- Stands between the dial and the Bourdon tube of a 25 bar gauge. If the tube bursts, it keeps fragments and gas away from the reader.
- Burst load: 0.5 bar on the whole rear face.
- Case: 304 sheet, 95 mm bore, with a flat seat behind this part from 93 to 94.7 mm across. The joint must be closed all round.
- Positions from the pointer's axis, seen from behind:
  - two 2 mm dowels, which align it with the movement, at 8 mm left and 26.5 mm down, and at 4 mm right and 31 mm down
  - the pointer shaft, under 2 mm thick, on the axis; it must not touch
  - two press-in nuts for the dial, 20 mm left and right, with shanks 4.2 mm across and 0.9 mm long, entering from behind
- The dial lies flat on the front. A window gasket seals on that face from 88 to 94.8 mm across.
- Outdoors, -40 to +60 °C; 40,000 a year.

A flat disc of 1.2 mm stainless 304 does this job, blanked and pierced in one stroke so that all the holes keep their places.

- **Thickness:** as a simply supported disc, it sees 1.24 × 0.05 × 47.45² / 1.2² = 97 MPa at 0.5 bar. The edge of the centre hole roughly doubles that to 194 MPa, just under the 210 MPa or so at which 304 yields. A 1 mm disc would reach 279 MPa there.
- **Edge:** 94.9 mm across, it leaves 0.05 mm to the bore, close enough to weld to the case all round.
- **Centre hole:** 4 mm leaves about 1 mm round the shaft. Pins, nuts and screws all but fill the other holes, so little gas gets through.
- **Dowel holes:** 2.1 mm, which lets the disc drop over both pins and still aligns it.
- **Nut holes:** 4.2 mm. The 0.9 mm shanks end 0.3 mm below the front face, so the dial lies flat.
- **Rim:** plain and unpierced, for the gasket.

The model, in build123d:

```python
"""Baffle wall."""

from build123d import *

CASE_T = 1
NECK_R = 48.5
WALL_T = 1.2
WALL_HOLE_D = 4
WALL_GAP = 0.05
WALL_R = NECK_R - CASE_T - WALL_GAP
CENTRE_H = 88
MOUNTS = [(-7.5, 57), (1.5, 61.5)]
DOWELS = [(-8, 61.5), (4, 57)]
DOWEL_D = 2
DIAL_SCREW_X = 20
CLINCH_SHANK = (4.2, 0.9)
MOUNTS_AT, DOWELS_AT = [[Vector(x, h - CENTRE_H) for x, h in holes] for holes in (MOUNTS, DOWELS)]
DIAL_SCREWS_AT = [Vector(x, 0) for x in (-DIAL_SCREW_X, DIAL_SCREW_X)]
ON_FLOOR = (Align.CENTER, Align.CENTER, Align.MIN)

with BuildPart() as wall:
    Cylinder(WALL_R, WALL_T, align=ON_FLOOR)
    Hole(WALL_HOLE_D / 2)
    with Locations(DIAL_SCREWS_AT):
        Hole(CLINCH_SHANK[0] / 2)
    with Locations(DOWELS_AT):
        Hole(DOWEL_D / 2 + WALL_GAP)

result = wall.part
```
